- Middle shaft of a two-stage wire feed drive. It takes power from a bevel wheel and passes it to a spur wheel.
- Speed 5,500 rpm; torque 0.084 N·m, peak 0.14 N·m. The bevels push it along its axis with up to 5 N.
- Axis z, upward. A deck from z -11 to -4.5 holds two flanged ball bearings 4 x 8 x 3, clearance MC5, whose outer faces are at z -11.6 and -4.5.
- Bevel wheel, bore 4: from z -19 down to -26, M3 set screw at z -23.5.
- Spur wheel: 36 teeth, module 0.5, profile shift -0.3, centre distance 12, face z -16 to -12. The ratio is 3 to 1.
- There is no room for a retaining ring above the deck.
- Grease lubrication, some wire dust. 1,000 a year.

A ratio of 3 against 36 teeth means 12 teeth on the shaft, cut in one piece with it. Below 17 teeth a standard gear is undercut. The shift needed is (17 - 12) / 17 = 0.29, so the pinion gets +0.3, which also suits the wheel's -0.3 at the standard centre distance.

At peak the tooth force is 0.14 / 0.003 = 47 N on a 4 mm face. The teeth are small and fast, so I use 16MnCr5, case-hardened to 58 HRC.

With no room for a ring, the bearings' grip must hold the 5 N thrust. The journal for both bearings is therefore ground to 4.006 mm, for a press fit. A 5 mm neck gives a shoulder at z -11.6 for the lower bearing and one at z -19 for the bevel wheel. It lies just under the tooth roots, so the hob can run out over it. A flat takes the set screw.

The part in FreeCAD (millimetres):

```python
"""Pinion shaft. Pressed into two bearings in the deck, whose grip takes the bevels' thrust. It carries the bevel wheel on a flat, against a shoulder."""

import math
import FreeCAD as App
import Part
from FreeCAD import Vector


def polar(r, degrees):
    return Vector(r * math.cos(math.radians(degrees)), r * math.sin(math.radians(degrees)), 0)


LEAD_IN = 0.3
CORE, CHEEK_T = 3, 1.5  # together, how far the deck's top lies below z = 0
FACE = CORE + CHEEK_T
FLAT_DEPTH = 0.5
FLAT_L = 4
MODULE = 0.8
BACKLASH = 0.1
FINE_MODULE = 0.5
PINION_TEETH = 12
SHIFT = 0.3
SPUR_Z = (-16, -12)
MOTOR_Z = -16
BEVEL_SCREW = 7.5
BEVEL_WHEEL = (3, 10, 10)
JOURNAL_D = 5
SMALL_JOURNAL_D = 4
PINION_NECK = 5
SMALL_FLANGE_T = 0.6
PINION_JOURNAL_D = SMALL_JOURNAL_D + 0.006  # m5, tight in the MF84's bore
FRAME_UNDER = -11


def pin(z0, z1, d):
    """A round post on the axis from z0 up to z1, d across."""
    return Part.makeCylinder(d / 2, z1 - z0, Vector(0, 0, z0))


def flank(teeth, module, shift=0, pressure=math.radians(20)):
    """Up one involute flank from root to tip, as (radius, degrees from the tooth's middle)."""
    pitch_r = module * teeth / 2
    base, tip, root = pitch_r * math.cos(pressure), pitch_r + (1 + shift) * module, pitch_r + (shift - 1.25) * module
    involute = lambda r: math.tan(a := math.acos(min(base / r, 1))) - a
    thick = module * (math.pi / 2 + 2 * shift * math.tan(pressure)) - BACKLASH * module / MODULE
    radii = [root] * (root < base) + [max(base, root) + (tip - max(base, root)) * k / 4 for k in range(5)]
    return [(r, math.degrees(thick / 2 / pitch_r + involute(pitch_r) - involute(r))) for r in radii]


def gear(teeth, module, shift=0):
    """Involute teeth across the axis, the first on +X."""
    points = flank(teeth, module, shift)
    (root, foot), (tip, land) = points[0], points[-1]
    edges = []
    for middle in (360 * k / teeth for k in range(teeth)):
        sides = []
        for hand in (-1, 1):
            side = [polar(r, middle + hand * a) for r, a in points]
            curve = Part.BSplineCurve()
            curve.interpolate(side[-5:])
            rise = [Part.LineSegment(*side[:2]).toShape()] if len(side) > 5 else []
            sides.append(rise + [curve.toShape()])
        edges += sides[0]
        edges.append(Part.Arc(*[polar(tip, middle + k * land) for k in (-1, 0, 1)]).toShape())
        edges += sides[1][::-1]
        edges.append(Part.Arc(polar(root, middle + foot), polar(root, middle + 180 / teeth), polar(root, middle + 360 / teeth - foot)).toShape())
    return Part.Face(Part.Wire(edges))


PINION_ENDS, PINION_SHOULDERS = (MOTOR_Z - BEVEL_WHEEL[1], -FACE), (MOTOR_Z - BEVEL_WHEEL[0], FRAME_UNDER - SMALL_FLANGE_T)
PINION_FLAT = MOTOR_Z - BEVEL_SCREW + FLAT_L / 2


shaft = pin(PINION_ENDS[0], PINION_SHOULDERS[1], SMALL_JOURNAL_D)
shaft = shaft.fuse(pin(PINION_SHOULDERS[1], PINION_ENDS[1], PINION_JOURNAL_D))
rims = [e for e in shaft.Edges if any(abs(e.CenterOfMass.z - z) < 1e-3 for z in PINION_ENDS)]
shaft = shaft.makeChamfer(LEAD_IN, rims)

neck = pin(*PINION_SHOULDERS, PINION_NECK)
teeth = gear(PINION_TEETH, FINE_MODULE, SHIFT).translated(Vector(0, 0, SPUR_Z[0]))
teeth = teeth.extrude(Vector(0, 0, SPUR_Z[1] - SPUR_Z[0]))
shaft = shaft.fuse(neck).fuse(teeth).removeSplitter()

flat_x = SMALL_JOURNAL_D / 2 - FLAT_DEPTH
flat = Part.makeBox(JOURNAL_D - flat_x, 2 * JOURNAL_D, PINION_FLAT - PINION_ENDS[0], Vector(flat_x, -JOURNAL_D, PINION_ENDS[0]))

result = shaft.cut(flat)
Part.show(result)
```
